A robot's seal unit is exchanged whole, so it carries a label of its own, separate from the housing's. The label sits on the unit's round stainless neck, Ø98, and is read from the front; the text needs a field of at least 45 x 14 mm. Measured from the neck's lower seat, bolt heads leave the cylinder free from 14 to 42 mm. No load acts on it, but it has to stay legible when wiped with isopropanol, on the air side of the chamber, at up to 80 °C during a bake. We need 150 a year.

The label has to lie on a cylinder and stay there without screws, since holes in the neck would cut into the wall round the seal. I make it a thin curved plate for adhesive. That is an acrylic film rated for 100 °C or more, since rubber-based ones can soften during the bake.

It is 0.5 mm aluminium sheet, cut by laser and rolled to the neck's 49 mm radius. A flat plate pressed round the neck would keep pulling at the glue near its ends; a rolled one rests without force. Anodising all over protects the surface against wiping, but not ink that lies on top of it: isopropanol can take that off. So the text is printed into the open pores of the anodising, before they are sealed.

The arc is 56°, or 49 x 0.977 = 48 mm along the neck, and the plate is 16 mm high. That holds the text field. Its ends turn only 28° away from its middle, so the whole line can be read from one place. In the 28 mm between the bolt heads, the height leaves 12 mm for placing it and for spanners.

The model, in build123d:

```python
"""Neck plate, about the neck's axis; z = 0 is its lower edge, 23 mm above the neck's lower seat."""

from build123d import *

RATING_T = 0.5
NECK_D = 98
NECK_PLATE_H = 16
NECK_PLATE_ARC = 56


def section(*corners):
    """Half section of a turned piece, from corners (radius, z) or (radius, z, chamfer)."""
    points = []
    for k, corner in enumerate(corners):
        here = Vector(corner[:2])
        beside = [Vector(corners[(k + step) % len(corners)][:2]) for step in (-1, 1)]
        points += [here + (other - here).normalized() * corner[2] for other in beside] if corner[2:] else [here]
    return Plane.XZ * Face(Wire.make_polygon(points))


r = NECK_D / 2
with BuildPart() as plate:
    revolve(section((r, 0), (r + RATING_T, 0), (r + RATING_T, NECK_PLATE_H), (r, NECK_PLATE_H)), revolution_arc=NECK_PLATE_ARC)

result = plate.part
```
